This part joins the upper end of an electric cylinder to a cardan joint, and also closes the cylinder's head.

Datum: the joint's pin axis. The pin has 8 mm journals, in flanged plain bushes of 10 mm outside diameter, 7.5 mm long, with 15 × 1 mm flanges. The bushes go in from the inside and take the end thrust of a block 25.9 mm wide.

The head's end face lies 34 mm from the axis. It is 56 mm square with 7 mm cut corners and a 50 mm bore, and M4 tie screws pass through it on a 42 mm square. A shaft end with M6 thread stops 1.5 mm inside that face, on centre. Screw heads stop 3 mm inside it, 20 mm off centre.

The mating yoke is 42 mm wide with ears of 10.5 mm radius, and swings ±35°. Load: 4.4 kN, push or pull. Dry indoor use. We need 48 a year.

The fork and the lid are one piece, milled from 7075-T6 bar, so no joint lies between fork and lid.

Two 7 mm ears stand 28 mm apart, which leaves room for two 1 mm bush flanges and the block with 0.1 mm of play. The ears have a 10.5 mm radius round a 10 mm bore. In pull, the metal beside the bore carries 2,200 / (11 × 7) = 29 MPa.

At 35° the mating yoke's corner reaches 21 sin 35° + 10.5 cos 35° = 20.6 mm from the axis. The throat is at 26 mm, so it clears by 5 mm. That leaves 8 mm for the flange. In push, each ear bends it 8 mm inside the head's rim: 2,200 × 8 over a 21 × 8 mm section is about 80 MPa, low for this alloy.

A 2 mm spigot centres the yoke in the head's bore and stays 1 mm off the screw heads. A 14 mm recess in it clears the shaft's end. Four 4.5 mm holes take the tie screws.

The model, in build123d:

```python
"""Cylinder yoke."""

import math
from build123d import *

LEAD_IN = 0.5
SPIGOT_PLAY = 0.06
CLEARANCE = {3: 3.4, 4: 4.5, 5: 5.5, 6: 6.6, 8: 9, 10: 11}
SEAT_DEPTH = 2
FORK_GAP = 28
EAR_T = 7
EAR_R = 10.5
YOKE_THROAT, YOKE_FLANGE = 26, 8
YOKE_BUSH = (8, 10, 15, 7.5)
BARREL_W = 56
BARREL_CORNER = 7
MOTOR_D = 50
TIE_PITCH = 42
TAIL_RECESS = 14
HEAD_AT = YOKE_THROAT + YOKE_FLANGE
UP = (Align.CENTER, Align.CENTER, Align.MIN)


def corners(width, depth, at=(0, 0)):
    return [(at[0] + i * width / 2, at[1] + k * depth / 2) for i, k in ((1, 1), (-1, 1), (-1, -1), (1, -1))]


TIES = corners(TIE_PITCH, TIE_PITCH)


def half_section(*points):
    """Half of a round piece's section, from (diameter, z) corners, to be revolved about Z."""
    with BuildSketch(Plane.XZ) as section:
        Polygon(*[(d / 2, z) for d, z in points], align=None)
    return section.sketch.faces()[0]


def cut_square(width, corner, z=0, at=(0, 0)):
    """A square with its corners cut off."""
    with BuildSketch(Plane.XY.offset(z)) as square:
        with Locations(at):
            Rectangle(width, width)
        chamfer(square.vertices(), corner)
    return square.sketch


def add_round(d, z0, z1, at=((0, 0),), mode=Mode.ADD):
    with Locations(*[(x, y, min(z0, z1)) for x, y in at]):
        Cylinder(d / 2, abs(z1 - z0), align=UP, mode=mode)


def cut_round(d, z0, z1, at=((0, 0),)):
    add_round(d, z0, z1, at, Mode.SUBTRACT)


def add_spigot(d, root, tip, at=(0, 0)):
    """A pilot along Z with a lead-in at its tip."""
    way = math.copysign(LEAD_IN, tip - root)
    section = half_section((0, root), (d, root), (d, tip - way), (d - 2 * LEAD_IN, tip), (0, tip))
    revolve(Pos(*at) * section, Axis((*at, 0), (0, 0, 1)))


def add_fork(throat, bore):
    """Two round ears about the X axis, reaching up to z = throat; their bushes go in from the gap."""
    with BuildSketch(Plane.YZ.offset(FORK_GAP / 2)) as ear:
        Circle(EAR_R)
        Rectangle(2 * EAR_R, throat, align=(Align.CENTER, Align.MIN))
        Circle(bore / 2, mode=Mode.SUBTRACT)
    for face in (ear.sketch, Rot(0, 0, 180) * ear.sketch):
        extrude(face, amount=EAR_T)
    with Locations(Plane.YZ.offset(FORK_GAP / 2), Plane.ZY.offset(FORK_GAP / 2)):
        Cone(bore / 2 + LEAD_IN, bore / 2, LEAD_IN, align=UP, mode=Mode.SUBTRACT)


with BuildPart() as yoke:
    extrude(cut_square(BARREL_W, BARREL_CORNER, YOKE_THROAT), amount=YOKE_FLANGE)
    add_spigot(MOTOR_D - SPIGOT_PLAY, HEAD_AT, HEAD_AT + SEAT_DEPTH)
    cut_round(TAIL_RECESS, HEAD_AT, HEAD_AT + SEAT_DEPTH)
    add_fork(YOKE_THROAT, YOKE_BUSH[1])
    cut_round(CLEARANCE[4], YOKE_THROAT, HEAD_AT, TIES)

result = yoke.part
```
